- Lower fairing where a slanted arm crosses a drone's belly shell.
- Datum: where the arm's axis passes the shell's rim in plan; x outward along the arm, z up.
- Arm: 25 wide, 36 high, corners cut by 7.5. It must lift out upward with this part left in place.
- Shell: oval rim with half axes 151.4 and 226.3 at z = -11. The arm crosses it 197.8 from the oval's centre, 60° from the short axis, so the shell's normal is turned 22.2° from the arm towards the short axis, which is to the -y side.
- Both half axes shrink by 2.8 at z = -18 and by 11.3 at z = -25.
- The part is bonded to the shell's outside, round a notch for the arm that is 26 wide, reaches down to z = -18.5 and has corners of radius 8. An upper fairing ends at z = -11, and air leaves between the two.
- Load: wind, spray and handling. Outdoors.
- Needed: two per aircraft, 60 a year.

The arm meets the shell at a slant and the shell curves away beneath it, so no two sides of this small cup are alike. I print it in PA12 powder.

Its sections are turned 22.2° to lie along the shell, and widened to match. They reach 7 mm beyond the arm's outline at the shell and 1.4 mm at the outer end. The gap round the arm comes off that, so the wall under the arm is 6.6 mm thick at the shell and runs out to 1.0 mm. Inward the body continues far enough to meet the shell, which draws in 11 mm over the cup's depth, and is cut to it with a 0.15 mm glue gap.

The top ends at z = -11.8, which leaves a 0.8 mm air seam. At that height the arm's corners already narrow downward, so it lifts out freely. A 0.4 mm gap keeps arm and cradle apart: the bond is to the shell alone.

CAD program (build123d, mm):

```python
"""Rear left cradle."""

import math
from functools import cache
from build123d import *

ARM_Z = 383
ARM_W = 25
ARM_H = 36
ARM_FACET = 7.5
GLUE = 0.15  # bond line
RIB_H = 41
DECK_T = 1.5
LOWER_Z = ARM_Z - RIB_H / 2 - DECK_T
COLLAR = ((0, 7), (3, 3.7), (6, 2.1), (10, 1.4))  # out from 1 inside the rim, reach beyond the arm's outline with the gap included
COLLAR_GAP = 0.4  # round the arm
SKIN = 1.35
RIM_Z, EGG_DROP = 372, 6  # the rim is the outline of an egg, cut 6 over its centre
SEAM = 0.8  # under the upper fairing; air leaves here
EGG = (151.5, 226.5, 154)  # half axes
RIM = tuple(half * math.sqrt(1 - (EGG_DROP / EGG[2]) ** 2) for half in EGG[:2])
BELLY_SPACER, BELLY_ROUND = 12, 60
BELLY_Z = LOWER_Z - BELLY_SPACER - SKIN
BAY_DRAFT = 3
NOTCH_R = 8


def polar(r, angle, across=0):
    a = math.radians(angle)
    return r * math.cos(a) - across * math.sin(a), r * math.sin(a) + across * math.cos(a)


def rounded(corners):
    """A polygon through (x, y, corner radius)."""
    with BuildSketch() as outline:
        Polygon(*[c[:2] for c in corners], align=None)
        for x, y, r in corners:
            if r:
                fillet(outline.vertices().sort_by_distance((x, y, 0))[0], r)
    return outline.sketch


def all_round(quarter):
    """The corners of a shape that is symmetric both ways, from those with x and y positive, in order from +x to +y."""
    half = [*quarter, *[(-x, y, r) for x, y, r in quarter[::-1] if x]]
    return half + [(-x, -y, r) for x, y, r in half if y]


def arm_section(grow=0):
    """The arm's faceted outline, grown all round."""
    w, h, facet = ARM_W / 2 + grow, ARM_H / 2 + grow, ARM_FACET + grow * (2 - math.sqrt(2))
    return rounded(all_round([(w, h - facet, 4 + grow), (w - facet, h, 4 + grow)]))


@cache
def belly_body(inset, above=0):
    """The belly as a solid: a flat oval that rounds up to the rim, and runs on above it with its draft."""
    last, draft = math.radians(80), math.tan(math.radians(BAY_DRAFT))
    depth = (RIM_Z - BELLY_Z) / math.sin(last)
    with BuildPart() as body:
        for k in range(9):
            turn = last * k / 8
            normal = Vector(math.cos(turn) / BELLY_ROUND, math.sin(turn) / depth).normalized()
            inward = BELLY_ROUND * (1 - math.cos(turn)) + draft * depth * math.sin(turn) + inset * normal.X
            with BuildSketch(Plane.XY.offset(inset * (normal.Y if k < 8 else 1) - depth * math.sin(turn))):
                Ellipse(RIM[0] - inward, RIM[1] - inward)
        loft()
        if above:
            for z in (0, above):
                with BuildSketch(Plane.XY.offset(z)):
                    Ellipse(RIM[0] - inset + draft * z, RIM[1] - inset + draft * z)
            loft()
    return body.part


def root_radius(bearing):
    """How far from the centre an arm's axis passes the rim."""
    x, y = polar(1, bearing)
    return 1 / math.hypot(x / RIM[0], y / RIM[1])


@cache
def root_blend(bearing):
    """The blend from the shells to an arm; its origin is where the arm's axis passes the rim, x along the arm."""
    x, y = polar(1, bearing)
    skew = math.degrees(math.atan2(y / RIM[1] ** 2, x / RIM[0] ** 2)) - bearing
    with BuildPart() as blend:
        for out, thick in COLLAR:
            with BuildSketch(Plane((out - 1, 0, 0), (*polar(1, skew + 90), 0), (*polar(1, skew), 0))):
                RectangleRounded((ARM_W + 2 * thick) / math.cos(math.radians(skew)), ARM_H + 2 * thick, NOTCH_R + thick)
        loft()
        extrude(blend.faces().filter_by(GeomType.PLANE).sort_by(Axis.X)[0], amount=18, dir=(-1, 0, 0))
    return blend.part


def shell_place(bearing):
    """Where the shells stand, seen from that blend."""
    return Pos(-root_radius(bearing), 0, RIM_Z - ARM_Z) * Rot(0, 0, -bearing)


bearing = 60

with BuildPart() as cradle:
    add(root_blend(bearing))
    split(bisect_by=Plane.XY.offset(RIM_Z - SEAM - ARM_Z), keep=Keep.BOTTOM)
    add(shell_place(bearing) * belly_body(-GLUE), mode=Mode.SUBTRACT)
    extrude(Plane.YZ * arm_section(COLLAR_GAP), amount=50, both=True, mode=Mode.SUBTRACT)

result = cradle.part
```
